- The steering bar and front cowl of a scooter-shaped toy aircraft. It does not turn; it completes the look and steadies a detachable rider's hands.
- Datum, mm: craft's floor z = 0, bow −y, left +x.
- Saddle beneath: flat top at z = 60.5 with two upright pegs, 1.5 across and 2 high, at (±2.6, −18.6). The joint is permanent.
- Ahead of the saddle, from y = −22.2, the aircraft's body lies at z = 60.3. Beyond x = ±6.6 it rises beside the cowl in two shoulders, which slope up under the grips to z = 62.4 at y = −19.2 and end there at about x = ±9.8. The body must not be touched, since saddle and bar lift off with the battery.
- Rider's gloves: they rest at z = 65.8. A 1.3 mm pin under each points down at (±11.5, −20.5) to z = 63.2 and must pull straight out.
- It sees splashes, children's hands and 1 m drops.
- 100,000 a year, more with spare batteries.

Bar and cowl are one ABS moulding, glued over the saddle's pegs. The peg holes taper from 1.65 mm at the mouth to 1.56 mm, which leaves room for glue. The foot stays at z = 60.5, so the overhanging front clears the body by 0.2 mm.

The bar is 28 mm long and 3.1 mm thick, with its axis at z = 64. Three ribs on each grip, from x = ±9.3 outward, bring it to 3.6 mm, so their tops meet the gloves at 65.8. A fourth rib further in would pass the body's shoulder with only 0.06 mm to spare, less than moulding and assembly vary, so it could touch. The plain bar there clears the shoulder by 0.3 mm. The mould parts through the grips' axis, where round ribs release freely.

A 1.5 mm hole runs right through each grip: the rider's pins lift out with 0.1 mm of play all round, and water cannot stand in it. The cowl rises to z = 66.8. Its front is cored from below, leaving about 1.2 to 1.5 mm at the sides and 1.3 mm on top. If the cowl were solid from there to its rear face but for the peg holes, it would be up to 4.2 mm thick between them and sink as it cools. So from y = −21 the core runs on between the peg holes as a slot 1.5 mm wide, equally high and back to y = −16.6. That leaves 1 mm beside each hole and about 3 mm at the thickest, no more than the bar itself.

The part in CadQuery (millimetres):

```python
"""Handlebar."""

import math
import cadquery as cq

SIDES = (1, -1)
DRAFT = 1
SEAT_Z = 60.5
COWL_PLAN = ((3, -26.3), (6.2, -23.8), (6.2, -18), (4.4, -15.2))
BAR_Y, BAR_Z, BAR_L, BAR_D, GRIP_D, COWL_TOP = -20.5, 64, 28, 3.1, 3.6, 66.8
GRIP_RIBS, GRIP_START, GRIP_PITCH = 3, 9.3, 1.5  # a rib further in could touch the body's shoulder
GRIP_HOLE_X, GRIP_HOLE_D = 11.5, 1.5  # for the pegs under the rider's gloves
COWL_PEGS, COWL_PEG_D = ((2.6, -18.6), (-2.6, -18.6)), 1.5
COWL_SLOT_W = 1.5  # the core runs on between the pegs


def both_sides(half):
    """A whole outline from its +x half."""
    return [*half, *((-x, y) for x, y in reversed(half) if x)]


def grown(points, by):
    """A counter-clockwise polygon with each side moved outward."""
    out = []
    for k, p in enumerate(points):
        here = cq.Vector(*p)
        a = (here - cq.Vector(*points[k - 1])).normalized()
        b = (cq.Vector(*points[(k + 1) % len(points)]) - here).normalized()
        shift = by / (1 + a.dot(b))
        out.append((p[0] + (a.y + b.y) * shift, p[1] - (a.x + b.x) * shift))
    return out


def lofted(points, sections):
    """A ruled loft through the outline, grown by a given amount at each height."""
    wires = [
        cq.Wire.makePolygon([cq.Vector(x, y, z) for x, y in grown(points, by)], close=True)
        for z, by in sections
    ]
    return cq.Workplane(obj=cq.Solid.makeLoft(wires, True))


def drafted(points, start, end, by=0.0, draft=DRAFT):
    """An upright prism that narrows from z = start to z = end by its draft."""
    lean = abs(end - start) * math.tan(math.radians(draft))
    return lofted(points, ((start, by), (end, by - lean)))


def post(x, y, d, start, end, draft=DRAFT):
    """A round boss or pin of diameter d at z = start, which widens toward z = end."""
    length = abs(end - start)
    wide = d / 2 + length * math.tan(math.radians(draft))
    direction = cq.Vector(0, 0, math.copysign(1, end - start))
    return cq.Workplane(obj=cq.Solid.makeCone(d / 2, wide, length, cq.Vector(x, y, start), direction))


def cowl_form():
    return lofted(
        both_sides(COWL_PLAN),
        ((SEAT_Z, -0.25), (BAR_Z, 0), (COWL_TOP - 0.9, -0.15), (COWL_TOP, -1.1)),
    )


def make_handlebar():
    ribs = []
    for k in range(GRIP_RIBS):
        start = GRIP_START + k * GRIP_PITCH
        ribs += [(BAR_D / 2, start), (GRIP_D / 2, start + 0.3), (GRIP_D / 2, start + GRIP_PITCH - 0.3)]
    grip = [(0, 5), (BAR_D / 2, 5), *ribs, (BAR_D / 2 - 0.2, BAR_L / 2), (0, BAR_L / 2)]

    body = cowl_form()
    for side in SIDES:
        body = body.union(
            cq.Workplane("XZ", origin=(0, BAR_Y, BAR_Z))
            .polyline([(side * x, -side * r) for r, x in grip])
            .close()
            .revolve(360, (0, 0, 0), (1, 0, 0))
        )
    body = body.cut(
        cq.Workplane("XY", origin=(0, BAR_Y, SEAT_Z))
        .pushPoints([(side * GRIP_HOLE_X, 0) for side in SIDES])
        .circle(GRIP_HOLE_D / 2)
        .extrude(COWL_TOP - SEAT_Z)
    )

    # Cored from below, with a slot between the pegs so that no thick lump sinks
    back, slot = BAR_Y + 0.9, COWL_SLOT_W / 2 + 1.4
    core = both_sides((*COWL_PLAN[:2], (COWL_PLAN[1][0], back), (slot, back), (slot, COWL_PLAN[-1][1])))
    body = body.cut(drafted(core, SEAT_Z, COWL_TOP - 1.3, -1.4))
    for x, y in COWL_PEGS:
        body = body.cut(post(x, y, COWL_PEG_D + 0.06, COWL_TOP - 1.8, SEAT_Z, 0.6))
    return body


result = make_handlebar()
```
